- Splits one water supply to three silicone fingers and holds their roots. Datum: middle of its underside; x toward the hose, z up.
- Roots: flat soles, 36.5 x 25.6 mm and 4 thick, each with a 3.4 mm port, 11 mm deep. Ports at (-8, 0), (8, 26) and (8, -26). The first sole reaches to x = -28.5, the others to x = 28.5.
- A clamp plate, 6 mm thick, squeezes the soles by 0.6 mm from below.
- Hose: 5 mm bore, arriving along x at y = -26, z = 5.
- Above: a bracket with four M3 screws at (±9.5, ±11), on sleeves that stand at z = 10.
- Pressure: 0.9 bar, 1.2 at most. Payload: 5 N.
- Users change fingers at the poolside. Chlorinated water. 20 a year.

The water must branch inside the part, so I print it in PA12 powder. The passages are blown clear and a sealer closes the pores. They are 3 to 3.5 mm wide, and the main one has 3 mm of wall, for tightness: 1.2 bar hardly stresses it.

Each root pushes onto a barb 8 mm long. Its 5.8 mm crests stretch the 3.4 mm port by 70%, and that is the seal. A weep could still creep under the sole and lift it, so a groove round each barb leads it to the edge. Pressure then acts on the barb's section only: 26 mm2 x 0.12 = 3 N.

The plate is 4 mm thick and follows the three soles, with six M3 clamp screws between and beside them, four of them in ears. Undoing these frees the fingers. Four bosses, 10 mm high, take threaded inserts in blind holes, so the bracket's screws never reach the water side. The hose gets a 12 mm barb with a thickened root.

The model, in CadQuery:

```python
"""Palm."""

import cadquery as cq

M3_CLEAR = 3.4
FINGER_STEP = 26  # from one finger's middle to the next
SLIGHT, BOWED = 2.5, 5  # degrees that each section of a finger is curved at rest; they do not shape the palm
PORT_X = 8
PORT_BARB_L = 8
FINGERS = {"green": (-1, 0, SLIGHT, 39), "far red": (1, FINGER_STEP, SLIGHT, 42), "near red": (1, -FINGER_STEP, BOWED, 42)}
PALM_T = 4
PALM_H = 10
PALM_BACK, PALM_FRONT, PALM_W = -12, 31, 84  # the wing over the red fingers
THUMB_W, EAR_R = 32, 4.5  # the wing over the green finger; the ears round the clamp screws
GALLERY_D, GALLERY_Z, GALLERY_WALL, BARB_BORE = 3.5, 5, 3, 3
INLET_Y = -FINGER_STEP  # the hose comes in over the near finger, clear of the green tip's way
DRAIN_R, DRAIN_W, DRAIN_DEPTH = 4, 1.2, 0.8  # a groove round each barb lets a weep out, so that no pressure builds up on the root's sole
CLAMP_SCREWS = [(x, side * y) for x, y in ((-15, 18), (9, 43), (22, 8.5)) for side in (-1, 1)]
HAND_SCREWS = [(x, y) for x in (-9.5, 9.5) for y in (-11, 11)]
INSERT_D, INSERT_L = 4, 6  # M3 threaded inserts
HOSE_BORE = 5
BARB_D = 5.8
BARB_L = 12


def turned(*profile):
    """A round piece about z, from the corners (radius, z) of its half section."""
    return cq.Workplane("XZ").polyline(profile).close().revolve(360, (0, 0, 0), (0, 1, 0))


def palm_plate():
    wing = (
        cq.Workplane("XY")
        .box(PALM_FRONT - PALM_BACK, PALM_W, PALM_T, centered=(True, True, False))
        .edges("|Z")
        .fillet(5)
        .translate(((PALM_BACK + PALM_FRONT) / 2, 0, 0))
    )
    thumb = cq.Workplane("XY").box(2 * PALM_FRONT, THUMB_W, PALM_T, centered=(True, True, False)).edges("|Z").fillet(5)
    ears = cq.Workplane("XY").pushPoints(CLAMP_SCREWS).circle(EAR_R).extrude(PALM_T)
    return wing.union(thumb).union(ears)


def barb(bore, crest, length, waterway):
    """A hose tail that stands on z = 0."""
    return turned((waterway / 2, 0), (bore / 2, 0), (bore / 2, length / 3), (crest / 2, length / 3), (bore / 2, 2 * length / 3),
                  (crest / 2, 2 * length / 3), (bore / 2 - 0.1, length), (waterway / 2, length))


def root_seats():
    """Where each root's sole lies under the palm."""
    return [cq.Location((0, y, 0), (0, 0, 1), 90 - 90 * side) for side, y, _, _ in FINGERS.values()]


ridge = GALLERY_D / 2 + GALLERY_WALL
ridges = (
    cq.Sketch()
    .slot(2 * FINGER_STEP, 2 * ridge, angle=90)
    .push([(side * PORT_X / 2, y) for side, y, _, _ in FINGERS.values()])
    .slot(PORT_X, 2 * ridge)
    .reset()
    .push([((PALM_FRONT + 2) / 2, INLET_Y)])
    .rect(PALM_FRONT + 2, 2 * ridge)
    .reset()
    .clean()
)
palm = (
    palm_plate()
    .union(cq.Workplane("XY", origin=(0, 0, GALLERY_Z)).placeSketch(ridges).extrude(ridge, both=True))
    .union(cq.Workplane("XY").pushPoints(HAND_SCREWS).circle(INSERT_D + 0.5).extrude(PALM_H))
)

inlet = (
    barb(HOSE_BORE, BARB_D, BARB_L, BARB_BORE)
    .union(cq.Workplane("XY").circle(BARB_D / 2).extrude(BARB_L / 3))  # a stout root for the barb
    .rotate((0, 0, 0), (0, 1, 0), 90)
    .translate((PALM_FRONT + 2, INLET_Y, GALLERY_Z))
)
inlet_bore = (
    cq.Workplane("YZ", origin=(0, INLET_Y, GALLERY_Z)).circle(BARB_BORE / 2).extrude(PALM_FRONT + 2 + BARB_L / 3)
)
gallery = (
    cq.Workplane("XZ", origin=(0, 0, GALLERY_Z)).circle(GALLERY_D / 2).extrude(FINGER_STEP + GALLERY_D / 2, both=True)
)
palm = palm.union(inlet).cut(inlet_bore).cut(gallery)

port_barb = (
    barb(HOSE_BORE, BARB_D, PORT_BARB_L, BARB_BORE).rotate((0, 0, 0), (1, 0, 0), 180).translate((PORT_X, 0, 0))
)
branch = cq.Workplane("YZ", origin=(0, 0, GALLERY_Z)).circle(BARB_BORE / 2 + 0.1).extrude(PORT_X + GALLERY_D / 2)
port_bore = cq.Workplane("XY", origin=(PORT_X, 0, 0)).circle(BARB_BORE / 2).extrude(GALLERY_Z)
drain = (
    cq.Workplane("XY")
    .circle(DRAIN_R + DRAIN_W)
    .extrude(DRAIN_DEPTH)
    .union(cq.Workplane("XY").box(PALM_FRONT, DRAIN_W, DRAIN_DEPTH, centered=(False, True, False)))
    .cut(cq.Workplane("XY").circle(DRAIN_R).extrude(DRAIN_DEPTH))
    .translate((PORT_X, 0, 0))
)
for seat in root_seats():
    palm = palm.union(cq.Workplane(obj=port_barb.val().moved(seat)))
    for tool in (branch, port_bore, drain):
        palm = palm.cut(cq.Workplane(obj=tool.val().moved(seat)))

top = cq.Workplane("XY", origin=(0, 0, PALM_H))
palm = palm.copyWorkplane(top).pushPoints(HAND_SCREWS).hole(INSERT_D, INSERT_L + 2)
palm = palm.copyWorkplane(top).pushPoints(CLAMP_SCREWS).hole(M3_CLEAR)

result = palm
```
